- Holds the two hinges of an inset cabinet door, out of sight behind the face frame.
- Datum: the door's hinge-side edge, at mid-height; mm.
- The door is 533 high. Its back is flat: a wooden rib from 0 to 19 in from the edge, then a thin MDF panel. Both can be glued to.
- Bought hinges sit at heights of ±170. Each has a cup 35 across and 11.5 deep, centred 22.5 in. Two 4 x 15 screws go through its 3.5 thick flange, 48 apart and 6 further in than the cup's centre.
- Leaning on the door's far corner puts about 150 N on each hinge.
- Some doors hang on the left and some on the right; one part should serve both.
- 900 a year.

The cup needs 11.5 mm of depth, so the stile is 12 mm thick and bored right through, which leaves 0.5 mm behind the cup. It is 45 mm wide, with the cup on its centre line and 5 mm of wood on either side of the bore. That is thin, but the stile is glued along its full 533 mm to the rib and panel, which carry the load past the bores.

Each hinge uses two screws, yet gets four 2.8 mm pilots, 6 mm to either side of the cup's centre. The part is then symmetrical and drilled through, so it fits a left- or right-hung door with either face to the back. The screws reach 11.5 mm into the wood and stop short of the door's face frame.

It is acacia, sawn from strip, with a plain section that needs only drilling and boring.

CAD program (CadQuery, mm):

```python
"""Hinge stile."""

import cadquery as cq

HEIGHT = 760
CLEAR_UNDER = 190
BOARD = 16
INNER_H = HEIGHT - CLEAR_UNDER - 2 * BOARD
END_GAP = 2.5
DOOR_H = INNER_H - 2 * END_GAP
BEAD_T = 12
HINGE_STILE_W = 45
HINGE_PITCH = 340
CUP_D = 35
CUP_IN = 22.5
CUP_PITCH = 48
CUP_OFFSET = 6
PILOT = {3: 2.1, 4: 2.8, 8: 5.6}
FROM_FRONT = (True, False, False)


def row(pitch, count):
    return [(i - (count - 1) / 2) * pitch for i in range(count)]


HINGE_ZS = row(HINGE_PITCH, 2)
CUP_HOLES = [(z + dz, CUP_IN + y) for z in HINGE_ZS for dz in row(CUP_PITCH, 2) for y in (-CUP_OFFSET, CUP_OFFSET)]  # for either way round

stile = (
    cq.Workplane("XY")
    .box(DOOR_H, HINGE_STILE_W, BEAD_T, centered=FROM_FRONT)
    .faces(">Z")
    .workplane(origin=(0, 0, 0))
    .pushPoints([(x, CUP_IN) for x in HINGE_ZS])
    .hole(CUP_D)
    .pushPoints(CUP_HOLES)
    .hole(PILOT[4])
)

result = stile
```
